Design the fixed core of a drone's outrunner motor: it carries stator and bearings and closes the top of the pod. Heights are above the pod's rim, angles from the outward direction of the arm.

- Stator: 28 mm bore, 15 mm high, underside at 10.5 mm, bonded on. Its coils start at 7.5 mm.
- The spinning magnet ring, 70 mm outside, starts at 6 mm.
- Two 22 × 6 mm ball bearings, at 6 to 12 and 22 to 28 mm. The lower one takes 106 N of upward thrust; the upper one floats on a wave washer, 1.2 mm high.
- Pod: 72 mm outside and 68 mm inside at its rim; four M3 screws from below on a 61 mm circle at 45 degrees, and two 2.5 mm dowels at 32.5 mm radius, 109 and 251 degrees.
- Speed controller hung below on two M3 screws, 40 mm apart across the arm.
- Three phase leads in 6 mm sleeves, 26 mm outward, 8 mm apart.
- Cooling air rises from pod to windings.
- Torque 3 N m. 1,200 a year.

Bearing seats and stator must share one axis, so this is a lathe job in 6061-T6, which also leads heat out of the stator. The holes follow on the mill.

A flange, 70 mm across and 5 mm thick, covers the pod and stays 1 mm below the magnet ring. From it rises a tower of 27.94 mm, which leaves a thin glue gap in the stator's bore. A 32 mm shoulder sets the stator's height.

The lower seat is 21.99 mm and opens downward. Thrust pushes that bearing up against a ledge, where the bore narrows to 19 mm. The seat is 0.01 mm tight, but aluminium outgrows the steel ring by as much in some 40 degrees of warming, so the ring is also set in medium-strength retaining compound. This holds it when the motor is warm, and still lets a worn bearing be pressed out. It goes on the seat only, clear of the bearing's seals. The upper seat is 22.01 mm, so its ring can slide on the wave washer, and errors of length don't load the balls. The tower keeps a wall of about 3 mm or more round both.

The screws' holes are tapped M3 through the flange. Seven 7 mm holes near the rim, 269 mm² in all, pass the air and fit between screws, dowels and leads.

The part in FreeCAD (millimetres):

```python
"""Motor base. z = 0 is the level of the arm's axis, 8 mm above the pod's rim; x points outward along the arm."""

import FreeCAD as App
import Part
from FreeCAD import Vector
import math

POD_TOP = -8
POD_BOLT_R = 30.5
POD_BOLT_AT = (45, 135, 225, 315)
DOWEL_D = 2.5
DOWEL_R, DOWEL_AT = 32.5, (109, 251)  # the motor fits its pod one way only
BELL_D = 70
STATOR_Z = 2.5
STATOR_BORE = 28
BASE_T, TOWER_SHOULDER_D, TOWER_BORE = 5, 32, 19
BEARING_D = 22
BEARING_W = 6
BEARING_Z = (-2, 14)
FIXED_SEAT, FLOATING_SEAT = BEARING_D - 0.01, BEARING_D + 0.01  # M7 with retaining compound below, which takes the thrust, and H7 above
WAVE_H = 1.2
AIR_HOLE_D, AIR_HOLE_R, AIR_HOLE_AT = 7, 29.5, (71, 90, 161, 180, 199, 270, 289)  # from the pod to the windings
PHASE_X = 26
PHASE_PITCH = 8
PHASE_HOLE = 6
ESC_HOLES = 40


def polar(r, angle):
    return r * math.cos(math.radians(angle)), r * math.sin(math.radians(angle))


def holes(d, points, z0, z1):
    return [Part.makeCylinder(d / 2, z1 - z0, Vector(x, y, z0)) for x, y in points]


POD_BOLTS = [polar(POD_BOLT_R, a) for a in POD_BOLT_AT]
ESC_SCREWS = [(0, y * ESC_HOLES / 2) for y in (-1, 1)]
AIR_HOLES = [polar(AIR_HOLE_R, a) for a in AIR_HOLE_AT]
DOWELS = [polar(DOWEL_R, a) for a in DOWEL_AT]
PHASE_HOLES = [(PHASE_X, k * PHASE_PITCH) for k in (-1, 0, 1)]
TOWER_TOP = BEARING_Z[1] + BEARING_W
BASE_TOP = POD_TOP + BASE_T
TOWER_D = STATOR_BORE - 0.06

fixed, floating, low, high = FIXED_SEAT / 2, FLOATING_SEAT / 2, BEARING_Z[0] + BEARING_W, BEARING_Z[1] - WAVE_H
profile = [(fixed + 1, POD_TOP), (BELL_D / 2, POD_TOP), (BELL_D / 2, BASE_TOP - 0.5), (BELL_D / 2 - 0.5, BASE_TOP),
           (TOWER_SHOULDER_D / 2, BASE_TOP), (TOWER_SHOULDER_D / 2, STATOR_Z), (TOWER_D / 2, STATOR_Z),
           (TOWER_D / 2, TOWER_TOP - 0.5), (TOWER_D / 2 - 0.5, TOWER_TOP), (floating + 0.4, TOWER_TOP),
           (floating, TOWER_TOP - 0.4), (floating, high), (TOWER_BORE / 2, high), (TOWER_BORE / 2, low), (fixed, low),
           (fixed, POD_TOP + 1)]
wire = Part.makePolygon([Vector(r, 0, z) for r, z in profile + profile[:1]])
base = Part.Face(wire).revolve(Vector(0, 0, 0), Vector(0, 0, 1), 360)
base = base.cut(holes(3, POD_BOLTS + ESC_SCREWS, POD_TOP, BASE_TOP)
                + holes(DOWEL_D + 0.1, DOWELS, POD_TOP, BASE_TOP)
                + holes(PHASE_HOLE, PHASE_HOLES, POD_TOP, BASE_TOP)
                + holes(AIR_HOLE_D, AIR_HOLES, POD_TOP, BASE_TOP))

result = base
Part.show(result)
```
